A horse's bit has a loose ring at each end of its mouthpiece, which takes the cheek strap and the rein. The mouthpiece is finished before the ring goes on.

- Opening: 65 mm inside, the trade standard.
- It passes through a closed bore in the mouthpiece's 18 mm steel end. From the bore's centre, the 8.5 mm throat reaches 4 mm each way, then opens on R8.
- It must run right round through that bore without catching, and swing about it.
- A rein pull of 400 N across the ring, against the bore, may leave no set. At 1.5 kN it may go oval but must not open.
- Mass: 85 g at most.
- Saliva, rain and rubbing straps; bright silver for years, with nothing to wear off.
- Two per bit, 10,000 a year.

A ring that runs right round needs the same section everywhere, so it is plain round wire. I use 316 stainless, which stays bright without plating.

The load settles the wire. Pulled across its diameter, the ring bends with F·R/π. In 6 mm wire that gives 4,520 N·mm over 21.2 mm³, or 213 MPa, past the 205 or so where annealed 316 yields. In 7 mm wire it gives 4,580 over 33.7, or 136 MPa. Wire of 8 mm would weigh 92 g, over the limit; 7 mm comes to 70 g. The ring is therefore 79 mm outside, with 1.5 mm of play in the throat.

Because the bore is closed, the ring starts as one open turn of coiled wire. It is wound through, pressed flat and TIG welded. The weld is ground flush, or it would catch in the bore. At 1.5 kN the ring will probably stay oval; a pull test has to show that the weld holds.

The model, in FreeCAD:

```python
"""Ring. One turn of wire, closed by a TIG butt weld that is ground flush."""

import FreeCAD as App
import Part
from FreeCAD import Vector

WIRE_D, RING_ID = 7, 65
RING_R = (RING_ID + WIRE_D) / 2

result = Part.makeTorus(RING_R, WIRE_D / 2)
Part.show(result)
```
